A drone's spray boom is made of aluminium tubes that slide into each other: 20 mm tube inside a 22 mm tube with a 0.9 mm wall. At each of two joints an M4 × 35 bolt crosses both tubes level, through 4.2 mm holes, and a lock nut 5 mm high closes it. Design what lets this bolt be tightened without denting the outer tube. Measured from the tube's axis, nothing else lies within 20 mm; level with the bolt, the nearest thing is the boom's end when packed, 27 mm aft. When the boom's end is swung aft for packing, its 0.25 kg at 0.3 m twists the joint with 0.74 N m. The place is wet with farm chemicals. 300 pieces a year are wanted.

A bolt head on a round, thin tube bears on two points and dents it. The collar gives it a flat seat and hands the squeeze on to the tube over 20 mm of length.

It is a 27 mm round of 6061 with two flats 25 mm apart. Each flat is 10.2 mm wide, enough for the 7.6 mm head and the nut. The 35 mm bolt then passes the nut by 5 mm. Its end stands 22.5 mm from the axis, so even with the nut aft it clears the packed boom by 4.5 mm. The bore is 22.2 mm with a lead-in at both ends, so the collar slides on, and one 4.2 mm hole crosses the flats.

The twist puts 0.74 / 0.022 = 34 N on each side of the bolt, which is little. The profile is milled on end, the cross hole is drilled in a jig, and the part is anodised.

The part in CadQuery (millimetres):

```python
"""Boom collar."""

import cadquery as cq

BOND = 0.1                                   # slip on each side of the tube
CENTRE_D = 22
KNUCKLE_AF = 25
COLLAR_D, COLLAR_W = 27, 20
LEAD_IN = 0.5

CROSS_HOLE_D = 4.2


def tube_bore(body, d):
    """The room for a tube along x, with a lead-in at each open end."""
    return (
        body.faces(">X").workplane(origin=(0, 0, 0)).hole(d)
        .faces("<X or >X").edges(cq.selectors.RadiusNthSelector(0)).chamfer(LEAD_IN)
    )


collar = (
    cq.Workplane("YZ").workplane(offset=-COLLAR_W / 2)
    .circle(COLLAR_D / 2)
    .extrude(COLLAR_W)
    .intersect(cq.Workplane("XY").box(COLLAR_W, KNUCKLE_AF, COLLAR_D))
)
collar = tube_bore(collar, CENTRE_D + 2 * BOND)
cross_hole = cq.Workplane("XZ").circle(CROSS_HOLE_D / 2).extrude(COLLAR_D / 2, both=True)

result = collar.cut(cross_hole)
```
